- Shuts the open side of the last housing in a row of spring terminals, so that no live metal can be touched there.
- Datum: the middle of the housing's foot, on the shelf. The housing is 21.5 mm high and 20 mm wide at foot and roof. Wire entries widen it to 34.6 mm between heights of 3.6 and 12.4 mm.
- Three pegs stand out of the housing by 2 mm: at 9 mm left and right, 2.3 mm up, and in the middle, 19.6 mm up. They are six-sided, 1.7 mm across the corners, and should hold by their own grip.
- The shelf ends 5.5 mm beyond the housing.
- Up to 420 V inside; flame-retardant.
- Fingers and leads brush past the outer face.
- 2,000 a year.

The plate has to cover a live pocket and hold on three pegs. Flame-retardant polyamide insulates and gives enough to grip them. With every feature along one direction, a plain two-plate mould is enough.

Its outline follows the housing's full profile, 34.6 wide and 21.5 high, so the wire entries are closed off at the side too.

Three round holes of 1.5 mm take the pegs. The pegs' corners are 0.2 larger and crush as they go in, which holds the plate without screw or glue. The holes are 2.2 deep, so the pegs do not bottom before the faces meet. They are blind: a thickness of 3 mm leaves 0.8 of plastic outside them.

A 0.5 mm chamfer runs round the outer face for fingers and leads. Two small pips stand 1 mm out of that face near the top, still over the shelf.

The model, in build123d:

```python
"""End plate."""

from build123d import *

END_PLATE_T = 3
BLOCK_H = 21.5
SHOULDER_Z = 14
RIB_Z = 13
TOP_Y, HOOD_Y, RIB_Y = 10, 14.3, 17.3
UNDERSIDE = [(TOP_Y, 0), (11, 2.3), (14, 2.3), (RIB_Y, 3.6)]
ROOF = [(HOOD_Y, SHOULDER_Z), (TOP_Y, BLOCK_H)]
RIB = [(RIB_Y, RIB_Z - 0.6), (RIB_Y - 0.6, RIB_Z), (HOOD_Y, RIB_Z)]
PIP_D, PIP_L, PIP_PITCH, PIP_Z = 1.2, 1, 3.4, 18.3
PEGS = [(-9, 2.3), (9, 2.3), (0, 19.6)]
PEG_D = 1.5
PEG_HOLE_L = 2.2


def mirrored(half):
    """A closed outline from its right half."""
    return half + [(-u, v) for u, v in reversed(half)]


with BuildPart() as plate:
    with BuildSketch(Plane.YZ):
        Polygon(mirrored(UNDERSIDE + RIB + ROOF), align=None)
    extrude(amount=END_PLATE_T)
    chamfer(plate.faces().sort_by(Axis.X)[-1].edges(), 0.5)
    with BuildSketch(Plane.YZ), Locations(PEGS):
        Circle(PEG_D / 2)
    extrude(amount=PEG_HOLE_L, mode=Mode.SUBTRACT)
    with BuildSketch(Plane.YZ.offset(END_PLATE_T)), Locations((0, PIP_Z)), GridLocations(PIP_PITCH, 0, 2, 1):
        Circle(PIP_D / 2)
    extrude(amount=PIP_L)

result = plate.part
```
